This part houses a drone's radio receiver, 10 x 10 x 3.5 mm, and spreads its T antenna behind the tail. The antenna's two ends, up to 4 mm thick, lie across the craft, one each side.

The only support is a round metal standoff, 3.5 mm across and 15 mm long, between the guard below and the top plate above. Take its foot as datum, nose to +y. The rear propellers, 63.5 mm across, turn below the guard's top, on axes at (±39.6, 19.4) mm, and no part of the holder may swing over them.

The top plate has a tapered window ahead of the standoff, 2.9 mm wide at y = 9 mm and 5.2 mm at y = 14 mm. Its lower 1.2 mm is free. The receiver must be held without screws. Each antenna end may be knocked upwards with 10 N. We need 2,000 a year.

Everything hangs on one smooth post, so grip and rotation come first. The holder is TPU, with a 3.3 mm bore that stretches over the 3.5 mm standoff, and it is drawn 0.04 mm taller than the gap. That is no sure nip, since a TPU moulding this tall can vary by 0.1 mm or more, but the bore grips the post all the same, and the guard and the top plate keep the holder on it. A tapered key in the top plate's window stops it turning. Without the key the antenna legs could swing over the propellers.

The case runs forward from the post and is 7 mm wide. Its pocket opens at the front. Four ribs leave 3.2 mm for the 3.5 mm receiver and pinch it, and lips narrow the 10.4 mm high mouth to 9 mm, so the receiver is pushed in past them by hand. A 3.2 mm hole in the floor lets the antenna lead out.

Two legs reach back to eyes with 4.2 mm bores, 10.6 mm either side of the centre line. They bend when knocked. It is injection moulded, with side cores for the pocket and eyes.

The part in FreeCAD (millimetres):

```python
"""Receiver holder. A case on the tail standoff, with two legs whose eyes carry a T antenna."""

from math import cos, radians, sin
import FreeCAD as App
import Part
from FreeCAD import Vector

BAY = 23  # from the guard's underside to the top plate
LEAD_IN = 0.3
TAIL_R = 2.6
TAIL_ANGLE = 13
TAIL_RAIL = 3.2
GUARD_H = 8
POST_D = 3.5
POST_L = BAY - GUARD_H
NIP = 0.04
SLEEVE_BORE = POST_D - 0.2  # stretches over a standoff
KEY_H, KEY_PLAY = 1.2, 0.05  # the key's height, and its play at each flank in the top plate's window
STEM_D, STEM_H = 6.2, 2
CASE_W, CASE_L, CASE_H = 7, 20.5, POST_L - STEM_H + NIP  # case and stem together are drawn NIP taller than the gap between the guard and the top plate
ROOM_W, ROOM_L, ROOM_H = 4.4, 17, 10.4  # for a 10 x 10 x 3.5 mm receiver
GRIP_W, GRIP_PITCH, GRIP_RUN_IN = 3.2, 5, 2  # four ribs pinch it
CATCH_H, CATCH_L = 0.7, 1.6  # and it is pushed in past a lip above and below the mouth
AERIAL_HOLE_D, AERIAL_HOLE_Y = 3.2, 6  # lets the antenna's lead and plug through the floor
KEY_FROM, KEY_TO, KEY_R = 9, 14, 0.6  # the key keeps the legs out of the propellers
LEG_H, LEG_ROOT, KNEE_Y = 5, [(3.4, 0), (2, 0), (1, -2.4)], -12.2
KNEE_R, LEG_EDGE = 2, 0.5
EYE_RISE, EYE_FALL, EYE_EDGE = 38, 68, 0.5
EYE_X, EYE_T, EYE_Y, EYE_Z, EYE_D, EYE_BORE = 10.6, 3.4, -17.2, 7.9, 8, 4.2


def edge(point, heading, aside=0.0):
    """A straight edge with that heading, which passes so far to the left of the point."""
    return point[0] - aside * sin(radians(heading)), point[1] + aside * cos(radians(heading)), heading


def meet(a, b):
    """Where two edges cross."""
    run = ((b[0] - a[0]) * sin(radians(b[2])) - (b[1] - a[1]) * cos(radians(b[2]))) / sin(radians(b[2] - a[2]))
    return a[0] + run * cos(radians(a[2])), a[1] + run * sin(radians(a[2]))


def polygon(points):
    """The face inside those corners."""
    return Part.Face(Part.makePolygon(points + points[:1]))


def sleeve_bore(d, height):
    """The bore that goes over a standoff, with a lead-in at each end."""
    r = d / 2
    profile = polygon([Vector(x, 0, z) for x, z in (
        (0, 0), (r + LEAD_IN, 0), (r, LEAD_IN), (r, height - LEAD_IN), (r + LEAD_IN, height), (0, height))])
    return profile.revolve(Vector(0, 0, 0), Vector(0, 0, 1), 360)


def tail_window_key():
    """For the tail window, standing on z = 0, with a lead-in at the top; y is measured from the tail standoff."""
    flank = edge((0, 0), 270 - TAIL_ANGLE, TAIL_R - TAIL_RAIL - KEY_PLAY)
    half = [meet(edge((0, KEY_TO), 0), flank), meet(flank, edge((0, KEY_FROM), 180))]
    plan = half + [(-x, y) for x, y in reversed(half)]
    key = polygon([Vector(x, y, 0) for x, y in plan]).extrude(Vector(0, 0, KEY_H))
    key = key.makeFillet(KEY_R, [e for e in key.Edges if abs(e.CenterOfMass.z - KEY_H / 2) < 0.01])
    return key.makeChamfer(LEAD_IN, [e for e in key.Edges if e.CenterOfMass.z > KEY_H - 0.01])


def receiver_room():
    """The pocket for the receiver, less its grip ribs and the lips at its mouth; the mouth lies at y = 0."""
    rib = (ROOM_W - GRIP_W) / 2
    half = [(-ROOM_L, ROOM_H / 2), (-CATCH_L - CATCH_H, ROOM_H / 2), (-CATCH_L, ROOM_H / 2 - CATCH_H),
            (-CATCH_H, ROOM_H / 2 - CATCH_H), (0, ROOM_H / 2 - LEAD_IN)]
    outline = half + [(y, -z) for y, z in reversed(half)]
    room = polygon([Vector(-ROOM_W / 2, y, z) for y, z in outline]).extrude(Vector(ROOM_W, 0, 0))
    for z in (GRIP_PITCH / 2, -GRIP_PITCH / 2):
        for side in (1, -1):
            grip = polygon([Vector(side * x, y, z - rib) for x, y in (
                (ROOM_W / 2, -CATCH_L), (GRIP_W / 2, -CATCH_L - GRIP_RUN_IN), (GRIP_W / 2, -ROOM_L), (ROOM_W / 2, -ROOM_L))])
            room = room.cut(grip.extrude(Vector(0, 0, 2 * rib)))
    return room


bore = sleeve_bore(SLEEVE_BORE, STEM_H + CASE_H)
room = receiver_room().translated(Vector(0, CASE_L, STEM_H + CASE_H / 2))
key = tail_window_key().translated(Vector(0, 0, STEM_H + CASE_H))

# Thigh
thigh = polygon([Vector(x, y, 0) for x, y in LEG_ROOT + [(EYE_X - EYE_T / 2, KNEE_Y), (EYE_X + EYE_T / 2, KNEE_Y)]])
thigh = thigh.extrude(Vector(0, 0, LEG_H))
thigh = thigh.makeChamfer(LEG_EDGE, [e for e in thigh.Edges if e.Length > 2 * LEG_H])

# Eye
centre, r, sole = (EYE_Y, EYE_Z), EYE_D / 2, edge((0, 0), 180)
rise, crown, fall = [edge(centre, heading, r) for heading in (180 - EYE_RISE, 45, -EYE_FALL)]
knee = meet(sole, rise)
start, middle, end = [Vector(EYE_X - EYE_T / 2, y, z) for y, z, _ in (rise, crown, fall)]
foot = [Vector(EYE_X - EYE_T / 2, y, z) for y, z in (meet(fall, edge((KNEE_Y, 0), 270)), (KNEE_Y, 0), knee)]
outline = Part.Wire([Part.Arc(start, middle, end).toShape()] + Part.makePolygon([end] + foot + [start]).Edges)
eye = Part.Face(outline).extrude(Vector(EYE_T, 0, 0))
eye = eye.makeFillet(KNEE_R, [e for e in eye.Edges if (e.CenterOfMass - Vector(EYE_X, *knee)).Length < 0.01])
eye = eye.cut(Part.makeCylinder(EYE_BORE / 2, EYE_T + 2, Vector(EYE_X - EYE_T / 2 - 1, EYE_Y, EYE_Z), Vector(1, 0, 0)))
eye = eye.makeChamfer(EYE_EDGE, [
    e for e in eye.Edges
    if abs(abs(e.CenterOfMass.x - EYE_X) - EYE_T / 2) < 0.01 and e.CenterOfMass.y < KNEE_Y - 0.01])
leg = eye.fuse(thigh)

# Holder
w = CASE_W / 2
front = Part.Arc(Vector(-w, 0, STEM_H), Vector(0, -w, STEM_H), Vector(w, 0, STEM_H)).toShape()
back = Part.makePolygon([Vector(w, 0, STEM_H), Vector(w, CASE_L, STEM_H), Vector(-w, CASE_L, STEM_H), Vector(-w, 0, STEM_H)])
case = Part.Face(Part.Wire([front] + back.Edges)).extrude(Vector(0, 0, CASE_H))
stem = Part.makeCylinder(STEM_D / 2, STEM_H).rotated(Vector(0, 0, 0), Vector(0, 0, 1), -45)  # its seam lies inside a leg
holder = case.multiFuse([stem, leg, leg.mirror(Vector(0, 0, 0), Vector(1, 0, 0)), key]).removeSplitter()
holder = holder.cut(room).cut(bore)
floor = (CASE_H - ROOM_H) / 2
holder = holder.cut(Part.makeCylinder(AERIAL_HOLE_D / 2, floor + 1, Vector(0, AERIAL_HOLE_Y, STEM_H)))

result = holder
Part.show(result)
```
